This is the soft body of a small gripper. Vacuum inside it must swing four fingers inward together. Heights are from the fingertips, radii from the axis.

- Parts 10 to 35 mm across, up to 60 °C. Fingers touch at radius 17 at rest; a puff of 0.03 bar into the body spreads them by 2° to pass a 35 mm part.
- Each finger presses with at least 0.83 N at 0.5 bar. 0.9 bar must do no damage.
- A lid closes the top at height 52.5: rim 40 mm across, pilot 36.5 mm and 3 mm deep, then 35.6 mm down to height 36. Its foot stops any part that rises that far.
- One finger holds a sensor board, 8.6 x 20.6 x 0.8 mm, its back at radius 21.6, its lower end at height 0.2. A pad 8.8 mm wide covers it up to height 21 and must touch the work alone.
- Two 1.4 mm wires, 2.54 mm apart, leave outward at height 19.2 and are potted.
- Room: 60 mm diameter.
- 2,000 a year.

Large bending without pivots, on warm parts, calls for silicone. I compression mould it, with the top left open for the core.

The chamber is 36.6 mm across at the top, to take the lid's pilot, and widens to 46.6 mm in the skirt. That leaves a 2.2 mm skirt wall, which hinges. The rubber stretches 27% to strip from the core. The floor is a dome, 2.2 mm thick in the middle. As vacuum lifts it, two crossed ribs, 2.5 mm wide, carry the lift to the finger roots.

The fingers are 17 mm wide outside, with nearly radial flanks and a flat land at the tip. Bevelled tip corners keep neighbours more than 1 mm apart on a 10 mm part.

The sensor finger has a recess 9.2 mm wide and 21 mm high. Beside it the face is cut back to radius 17.8, so only the pad touches. A 5.6 x 3 mm slot takes the wires and leaves the board a ledge of 1.5 mm on either side to bear on. It doesn't meet the chamber.

CAD program (CadQuery, mm):

```python
"""Finger bell."""

import math
import cadquery as cq

HEIGHT, ROOT_Z = 59, 26
TOP_D, TOP_ROUND = 40, 4.5
BOSS_H = 2
TOP_Z = HEIGHT - BOSS_H
SEAM_Z = TOP_Z - TOP_ROUND
WAIST_D, WAIST_Z, WAIST_ROUND = 42, 42, 5
SKIRT_D, SKIRT_Z, SKIRT_ROUND = 51, 33, 1.5
CHAMBER_D, CHAMBER_ROUND = 36.6, 2
SKIRT_WALL, FLOOR_T = 2.2, 2.2  # thin enough to hinge, and to strip from the core
FLARE_Z0, FLARE_Z1 = 32, 40  # the chamber narrows between these, and the wall thickens toward the waist
DOME_D, DOME_Z = 42, 22  # the floor that the vacuum lifts
RIB_W, RIB_Z = 2.5, 21  # crossed ribs from finger to finger
FINGERS = 4
SPAN, OPENING = 50, 34
FINGER_W, FINGER_T, FINGER_GAP = 17, 7, 16
LAND_Z0, LAND_Z1, LAND_BACK = 1, 5.5, 21  # flat gripping land
TIP_GAP, BEVEL_Z = 20, 5  # the tip's inner corners are bevelled, so that neighbours meet only when the lands are 8.4 apart
HOLLOW_D, HOLLOW_Z = 39, 14  # the inner face at its deepest
HEEL_D, HEEL_Z = 33, 24.5  # where that face runs into the floor
ROOT_ROUND, EDGE_ROUND = 1, 0.5
RECESS_X, RECESS_W = 21.6, 9.2
PAD_PROUD = 0.8
WIRE_Z = 19.2
WIRE_SLOT_W = 5.6
WIRE_SLOT_H = 3


def outer_r(z):
    """Skirt and fingers lie on one slightly tapered cone."""
    return (SPAN + (SKIRT_D - SPAN) * z / SKIRT_Z) / 2


def nearest(face, x, z):
    return min(face.Vertices(), key=lambda v: (v.Center() - cq.Vector(x, 0, z)).Length)


def dome_middle(bottom, x, z):
    """Middle of the arc that leaves the axis level at the bottom and ends at (x, z)."""
    half = math.atan2(z - bottom, x)
    mid_x = x / (2 * math.cos(half))
    return mid_x, bottom + mid_x * math.tan(half / 2)


def window():
    """The room between two fingers, which runs from the edges of the lands out to the full width, rounded at the root."""
    inner = cq.Vector(OPENING / 2, OPENING / 2 - FINGER_GAP / math.sqrt(2), 0)
    outer = cq.Vector(math.sqrt(SPAN**2 - FINGER_W**2) / 2, FINGER_W / 2, 0)
    flank = outer - inner
    profile = (
        cq.Sketch()
        .push([(SPAN / 2, 0)])
        .rect(SPAN, 2 * ROOT_Z)
        .reset()
        .vertices()
        .fillet(ROOT_ROUND)
    )
    room = (
        cq.Workplane(cq.Plane(inner, cq.Vector(0, 0, 1).cross(flank), flank))
        .placeSketch(profile)
        .extrude(SPAN, both=True)
    )
    bevel = (  # bevel of the land's corner
        cq.Workplane("XZ")
        .polyline([(0, 0), (TIP_GAP / 2, 0), (FINGER_GAP / 2, BEVEL_Z), (0, BEVEL_Z)])
        .close()
        .extrude(-SPAN / 2)
        .rotate((0, 0, 0), (0, 0, 1), -180 / FINGERS)
    )
    beside = room.union(bevel)
    return beside.intersect(beside.mirror("XZ").rotate((0, 0, 0), (0, 0, 1), 360 / FINGERS))


def land():
    """The flat land at the tip of the finger on +x."""
    tip_r = SPAN / 2 - FINGER_T
    return (
        cq.Workplane("XZ")
        .polyline([(tip_r + LAND_Z0 / 2, 0), (LAND_BACK, 0), (LAND_BACK, HOLLOW_Z), (OPENING / 2, LAND_Z1), (OPENING / 2, LAND_Z0)])
        .close()
        .extrude(FINGER_W / 2, both=True)
    )


def chamber():
    """The closed room above the floor; it widens with the skirt, so that the skirt can hinge."""
    wide = SKIRT_D / 2 - SKIRT_WALL
    bottom = DOME_Z + FLOOR_T
    bends = [(CHAMBER_D / 2, FLARE_Z1), (wide, FLARE_Z0), (wide, ROOT_Z + FLOOR_T * 5 / 4)]
    outline = (
        cq.Workplane("XZ")
        .polyline([(0, bottom), (0, SEAM_Z), (CHAMBER_D / 2, SEAM_Z), *bends])
        .threePointArc(dome_middle(bottom, *bends[-1]), (0, bottom))
        .close()
    )
    section = cq.Face.makeFromWires(outline.val())
    section = section.fillet2D(CHAMBER_ROUND, [nearest(section, *at) for at in bends])
    return cq.Workplane("XZ").add(section).revolve(360, (0, 0, 0), (0, 1, 0))


def wire_slot():
    return (
        cq.Workplane("YZ", origin=(RECESS_X, 0, WIRE_Z))
        .slot2D(WIRE_SLOT_W, WIRE_SLOT_H)
        .extrude(FINGER_T)
    )


def on_rim(edge):
    """An outer edge of a window: up one finger, along the skirt's rim and down the next."""
    p = edge.positionAt(0.5)
    return 0.1 < p.z < ROOT_Z + 0.01 and abs(math.hypot(p.x, p.y) - outer_r(p.z)) < 0.01 and min(abs(p.x), abs(p.y)) > FINGER_W / 2 - 0.1


def bell_outside():
    """Wall, skirt, floor, fingers and ribs, with the chamber still filled."""
    tip_r, top = SPAN / 2 - FINGER_T, ROOT_Z + FLOOR_T / 2
    outline = (
        cq.Workplane("XZ")
        .polyline([
            (HEEL_D / 2, HEEL_Z), (HEEL_D / 2, top), (0, top), (0, SEAM_Z), (TOP_D / 2, SEAM_Z),
            (WAIST_D / 2, WAIST_Z), (SKIRT_D / 2, SKIRT_Z), (SPAN / 2, 0), (tip_r, 0), (tip_r, LAND_Z1),
        ])
        .threePointArc((HOLLOW_D / 2, HOLLOW_Z), (HEEL_D / 2, HEEL_Z))
        .close()
    )
    section = cq.Face.makeFromWires(outline.val())
    section = section.fillet2D(SKIRT_ROUND, [nearest(section, SKIRT_D / 2, SKIRT_Z)])
    section = section.fillet2D(WAIST_ROUND, [nearest(section, WAIST_D / 2, WAIST_Z)])
    lands = cq.Workplane("XY").polarArray(0, 0, 360, FINGERS).eachpoint(land().val())
    bell = cq.Workplane("XZ").add(section).revolve(360, (0, 0, 0), (0, 1, 0)).union(lands)

    # windows part the ring into fingers
    gap = window()
    for i in range(FINGERS):
        bell = bell.cut(gap.rotate((0, 0, 0), (0, 0, 1), i * 360 / FINGERS))
    bell = bell.edges().filter(on_rim).fillet(EDGE_ROUND)

    # domed floor
    dome = (
        cq.Workplane("XZ")
        .moveTo(0, DOME_Z)
        .threePointArc(dome_middle(DOME_Z, DOME_D / 2, ROOT_Z), (DOME_D / 2, ROOT_Z))
        .lineTo(DOME_D / 2, SKIRT_Z)
        .lineTo(0, SKIRT_Z)
        .close()
        .revolve(360, (0, 0, 0), (0, 1, 0))
    )
    rib = cq.Workplane("XY", origin=(0, 0, RIB_Z)).box(HOLLOW_D, RIB_W, ROOT_Z - RIB_Z, centered=(True, True, False))
    bell = bell.union(dome).union(rib).union(rib.rotate((0, 0, 0), (0, 0, 1), 90))

    # recess for the sensor board, the force-sensing film on it, and the pad
    recess = cq.Workplane("XY", origin=(RECESS_X - FINGER_T / 2, 0, 0)).box(FINGER_T, RECESS_W, RIB_Z, centered=(True, True, False))
    # beside the pad the finger stands back, so that only the pad touches the work
    setback = cq.Workplane("XY", origin=(OPENING / 2 + PAD_PROUD - FINGER_T / 2, 0, 0)).box(FINGER_T, FINGER_W, HOLLOW_Z, centered=(True, True, False))
    return bell.cut(recess).cut(setback)


result = bell_outside().cut(chamber()).cut(wire_slot())
```
